The outer wing skins of a survey drone are formed ASA only 0.8 mm thick, and they need stiffening along the span so that they don't buckle between the ribs at 3.8 g. Each stiffener runs from the face of a boom frame to a point 572 mm outboard, past 3 mm plywood ribs centred at 92, 203.3, 392 and 547 mm, and has to hold those ribs at their spacing while the wing is put together. The wing stands in full sun at 40 °C, and 1,200 stiffeners are needed a year.

A stiffener bonded along half a metre of skin should expand exactly as the skin does, or a hot day shears the glue. So I make it of ASA too, laser-cut from 1.5 mm sheet, which suits 1,200 plain strips a year.

Standing on edge, 8 mm deep, it divides the skin into narrower panels; halving a panel's width raises its buckling stress fourfold.

At each rib I cut a slot 3.6 mm wide through the half of the depth that faces away from the skin. The rib has the matching notch, so the strip stays whole where it is bonded and the ribs drop into their places without a jig. The 0.3 mm at each side of the rib allows for glue and for cutting error. Both ends taper from 8 to 2 mm over 15 mm, which lets the stiffness fade out instead of stopping at a hard point on thin skin.

CAD program (OpenSCAD, mm):

```openscad
// Outer stringer.

$fn = 96;

SLIP = 0.3;  // play at each side of a rib and at each end of the strip
PLY = 3;  // aircraft plywood
AILERON_X = [623, 1121];
RIB_X = [215, 510, AILERON_X[0] - 1.7, 810, 965, AILERON_X[1] + 1.7];
BOOM_RIB_W = 42;
thick = 1.5;
deep = 8;
run = 15;  // length of the tapered ends
least = 2;  // least depth of the tapered ends
BOOM_X = 397;

x0 = BOOM_X + BOOM_RIB_W / 2;
x1 = 990;
end = x1 - x0 - SLIP;


// A flat piece that lies about z = 0.
module flat(thickness) {
    linear_extrude(height = thickness, center = true)
        children();
}


module strip() {
    difference() {
        polygon([[SLIP, 0], [end, 0], [end, least], [end - run, deep], [run, deep], [SLIP, least]]);
        for (x = RIB_X)
            if (x0 < x && x < x1)
                translate([x - x0, deep])
                    square([PLY + 2 * SLIP, deep], center = true);
    }
}


flat(thick) strip();
```
